A servo moves each elevon of a model aircraft through a rod under the wing. With both at neutral, the pin in the servo's arm and the pin in the elevon's horn are 72 mm apart; measure from the first. A bought clevis sits on each pin. Its M2 thread runs from 8 to 18 mm from the pin, and an M2 nut 1.6 mm thick locks it from the rod's side. The length must be adjustable when the elevon is set up.

The arm is 13 mm long and swings 34° each way. If the elevon jams, the servo stalls at 180 N mm and pushes or pulls with up to 17 N. The rod hangs in the open and lands in wet grass. Two per aircraft, 20,000 a year.

Buckling at a stall is the case to check. A 2 mm wire fits the M2 clevises directly. Even if it were only 1.5 mm thick all along, as at the thread's root, it would stand about 90 N over 72 mm, five times the 17 N.

The rod is straight 304 stainless wire, which needs no coating in wet grass. It runs from 11 to 61 mm, so it's 50 mm long: 7 mm of thread sits in each clevis, and 3 mm of the clevis's thread stays free for adjustment. Each end is threaded over 12 mm. That passes the lock nut and leaves about 3 mm for it to back off. Half a turn of one clevis moves it 0.2 mm. A 0.3 mm chamfer at both ends starts the thread.

CAD program (FreeCAD, mm):

```python
"""Pushrod. Threaded at both ends; X runs from the pin in the servo arm."""

import math
import FreeCAD as App
import Part
from FreeCAD import Vector

SERVO_Y = -72
SERVO_Z = -5.6
ARM_HOLES = (13, 16)
HORN_R = 17
ROD_D = 2
ROD_CHAMFER = 0.3
ROD_END = 11
ROD_L = round(math.dist((SERVO_Y, SERVO_Z - ARM_HOLES[0]), (0, -HORN_R)), 1)

rod = Part.makeCylinder(ROD_D / 2, ROD_L - 2 * ROD_END, Vector(ROD_END, 0, 0), Vector(1, 0, 0))
rod = rod.makeChamfer(ROD_CHAMFER, [e for e in rod.Edges if isinstance(e.Curve, Part.Circle)])

result = rod
Part.show(result)
```
